One of two facing levers in an air gripper; it carries a hooked steel finger. Datum: pivot axis, jaw open, x outward, z toward the fingertip.
- Pivot: 2.5 mm pin along y, shared with the opposite lever, in a slot 8.2 mm wide. Inside x 9.4 this lever may use only the half y > 0.
- Drive: a bronze roller, 3.4 mm, at x 7, z −4.25. It rises straight by 2.28 mm with up to 41 N, and must swing the lever 20° inward. A spring pulls it back with about 10 N.
- Slot floor: z −7.5, and −10.5 beyond x 7.
- Yoke: it carries the roller from the half y < 0, where it reaches out to x 9.1. Inside x 3.5 it fills the slot's width up to z −5, and rises with the roller to z −2.7.
- Finger: foot on z 2.5, 3 mm thick, with a tenon 2.9 mm wide and 0.9 deep at x 9.5 and an M3 clearance hole at x 14.2. The hook overhangs the hole, so only a nut fits above.

160 a year, over a million strokes each.

I mill the lever from 7075 and hard anodise it, because the roller runs in it directly.

It is 8 mm wide, and inside x 9.5 it is cut back to one half for the opposite lever and the yoke. The roller's track is a straight slot, 3.5 mm wide and open toward the pivot. When closing, the roller pushes on the upper wall, where 5 mm of metal stands. The prong below is 1.3 mm thick and only feels the spring's 10 N. The weakest section, between the track and the tenon groove, carries about 260 N mm, or 22 MPa.

A groove 3 mm wide and 1 mm deep takes the finger's tenon, so the screw is spared the side load. As only a nut fits above, the M3 screw comes from below. Its head sits in a notch 5.7 mm wide, open outward, under 5.5 mm of metal.

The pivot hole is reamed to 2.57 mm and chamfered on both sides, so the pin finds it from either end.

The model, in FreeCAD:

```python
"""Hook lever. The hook overhangs its nut, so the screw is driven from below."""

import FreeCAD as App
import Part
from FreeCAD import Vector

CLEAR = {2.5: 2.7, 3: 3.4, 4: 4.5}  # clearance drills
SLIP = 0.1  # play of a milled tongue in a milled slot
LEAD = 0.3  # lead-in chamfers
RUN = 0.05  # play of what slides or turns
BODY_W = 33.5
BODY_H = 28.5
PIVOT_Z = 26
ROLLER_X, ROLLER_DROP, CAM_SLOT = 7, 4.25, 3.5
JAW_W, JAW_TOP, JAW_END = 8, BODY_H - PIVOT_Z, BODY_W / 2
JAW_HEEL, HEEL_X, PRONG_X, PRONG_Z, LAP_X = -10.2, (11.5, 14.5), 4.3, -7.3, 9.5
JAW_BORE = 2.57
TENON_X, TENON_W, TENON_H = 9.5, 3, 1
FINGER_SCREW_X = 14.2
EDGE_R = 0.5
HEAD_ROOM, HEAD_SEAT = 5.7, -3  # a hook's screw comes from below, its head in a notch of the lever


def lever_blank():
    """The lever without the notch and hole for the finger's screw."""
    def point(x, z):
        return Vector(x, -JAW_W / 2, z)

    track_end = ROLLER_X + SLIP
    track_bottom = -ROLLER_DROP - CAM_SLOT / 2
    eye = Part.Arc(point(0, JAW_TOP), point(-JAW_TOP, 0), point(0, -JAW_TOP)).toShape()
    track_top = Part.makeLine(point(0, -JAW_TOP), point(track_end, -JAW_TOP))
    # open-ended track of the roller
    track = Part.Arc(
        point(track_end, -JAW_TOP),
        point(track_end + CAM_SLOT / 2, -ROLLER_DROP),
        point(track_end, track_bottom),
    ).toShape()
    hook = Part.makePolygon([
        point(track_end, track_bottom),
        point(PRONG_X, track_bottom),
        point(PRONG_X, PRONG_Z),
        point(HEEL_X[0], PRONG_Z),
        point(HEEL_X[1], JAW_HEEL),
        point(JAW_END, JAW_HEEL),
        point(JAW_END, JAW_TOP),
        point(0, JAW_TOP),
    ])
    profile = Part.Face(Part.Wire([eye, track_top, track] + hook.Edges))
    jaw = profile.extrude(Vector(0, JAW_W, 0))

    def edges_at(*corners):
        places = [Vector(x, 0, z) for x, z in corners]
        return [e for e in jaw.Edges if any(e.CenterOfMass.distanceToPoint(p) < 0.001 for p in places)]

    jaw = jaw.makeFillet(3, edges_at((HEEL_X[0], PRONG_Z)))
    jaw = jaw.makeFillet(EDGE_R, edges_at((PRONG_X, PRONG_Z), (HEEL_X[1], JAW_HEEL), (JAW_END, JAW_HEEL)))

    # half lap for the yoke and the other jaw
    jaw = jaw.cut(Part.makeBox(BODY_W, JAW_W, BODY_H, Vector(LAP_X - BODY_W, RUN - JAW_W, -BODY_H / 2)))
    jaw = jaw.cut(Part.makeBox(TENON_W, JAW_W, TENON_H, Vector(TENON_X - TENON_W / 2, -JAW_W / 2, JAW_TOP - TENON_H)))

    # the pivot pin finds the eye from either side
    bore_r = JAW_BORE / 2
    jaw = jaw.cut(Part.makeCylinder(bore_r, 2 * JAW_W, Vector(0, -JAW_W, 0), Vector(0, 1, 0)))
    for y, direction in ((RUN, 1), (JAW_W / 2, -1)):
        jaw = jaw.cut(Part.makeCone(bore_r + LEAD, bore_r, LEAD, Vector(0, y, 0), Vector(0, direction, 0)))
    return jaw


blank = lever_blank()
notch_h = -JAW_HEEL
notch_z = HEAD_SEAT - notch_h
notch = Part.makeCylinder(HEAD_ROOM / 2, notch_h, Vector(FINGER_SCREW_X, 0, notch_z))
notch = notch.fuse(Part.makeBox(HEAD_ROOM, HEAD_ROOM, notch_h, Vector(FINGER_SCREW_X, -HEAD_ROOM / 2, notch_z))).removeSplitter()
jaw = blank.cut(notch)
jaw = jaw.cut(Part.makeCylinder(CLEAR[3] / 2, BODY_H, Vector(FINGER_SCREW_X, 0, -BODY_H / 2)))

result = jaw.removeSplitter()
Part.show(result)
```
